The glass door of a laboratory drying oven gets too hot to touch. A warning has to sit where the operator looks, which is at the window.

- It warns of the hot window and the hot edge of the door.
- Its place is the door's flat front, above the window. From the middle of the window's upper edge, the window runs 233 mm to each side, and the door runs 339 mm to each side and 100 mm up.
- It is glued to the door's painted steel skin, which may reach 85 °C there, for hours at a time.
- Cloths with alcohol pass over it.
- It must not cover any of the window, through which trays are watched.
- Yearly number: 600, one for each oven.

People look through the window, so the warning lies along its upper edge. That calls for a long, low plate: 186 × 28 mm. It takes less than a third of the 100 mm between window and door top, and leaves the glass free.

The material is orange PET film, biaxially oriented and heat-set, 0.5 mm thick. It stands the skin's 85 °C and wiping with alcohol, and the colour shows up on a light door. Plain amorphous PET sheet won't do, as it softens from about 70 °C. The corners are rounded to 2 mm, because a cloth catches and lifts a sharp corner first. The sheet is laser cut; 600 simple rectangles a year don't call for a cutting die.

A blank plate's colour alone doesn't say what is hot, so the sheet is printed in black before it is cut: the hot-surface warning sign, 20 mm high, and beside it "Hot window and door edge" in letters 6 mm high. Together they take about 130 mm of the plate's length. The ink is a two-part screen ink, which stands alcohol and the skin's 85 °C once it has cured.

CAD program (FreeCAD, mm):

```python
"""Heat tag. The origin is the middle of its glued back, 16 mm above the middle of the window's upper edge; +y is up and +z faces the operator."""

import FreeCAD as App
import Part
from FreeCAD import Vector

TAG_T = 0.5
HEAT_TAG = (186, 28)  # its front is printed in black: the hot-surface sign, 20 high, and words in letters 6 high


def flat(w, h, t, r=1):
    plate = Part.makeBox(w, h, t, Vector(-w / 2, -h / 2, 0))
    corners = [e for e in plate.Edges if e.BoundBox.ZLength > t / 2]
    return plate.makeFillet(r, corners)


result = flat(*HEAT_TAG, TAG_T, 2)
Part.show(result)
```
